Riders of a pool lift push themselves up on two armrests, each a round steel tube of 27 mm outside diameter with an open, square-cut front end. Design the hand grip for that end, 4,000 a year. It should give a wet hand a hold over its full width, close the tube and stay on under a downward push of 520 N and a forward pull. Sun and chlorinated water reach it every day.

A soft sleeve can hold itself on the tube, so no glue or screw is needed. The bore is 25.5 mm on a 27 mm tube, which stretches the material by about 6 %. I choose TPE, injection moulded over a core that is drawn out of the open end.

The grip is 122 mm long, enough for a broad hand, and 32 mm across, which leaves a 3.25 mm wall. At the front it swells to 36 mm, so that a wet hand sliding forward meets a shoulder. A closed 3 mm tip covers the tube's cut edge and sets how far the grip goes on. Radii of 7 mm round off the end and the swelling. The push passes straight through the wall to the tube, which carries it.

The model, in CadQuery:

```python
"""Grip."""

import cadquery as cq

GRIP_L, GRIP_D, GRIP_END_D, GRIP_BORE, GRIP_TIP = 122, 32, 36, 25.5, 3

grip = (
    cq.Workplane("XZ")
    .polyline([
        (0, 0),
        (GRIP_END_D / 2, 0),
        (GRIP_END_D / 2, -12),
        (GRIP_D / 2, -20),
        (GRIP_D / 2, -GRIP_L),
        (0, -GRIP_L),
    ])
    .close()
    .revolve(360, (0, 0, 0), (0, 1, 0))
    .edges("%CIRCLE and (not <Z)")
    .fillet(7)
    .faces("<Z")
    .workplane(origin=(0, 0, -GRIP_L))
    .hole(GRIP_BORE, GRIP_L - GRIP_TIP)
)

result = grip
```
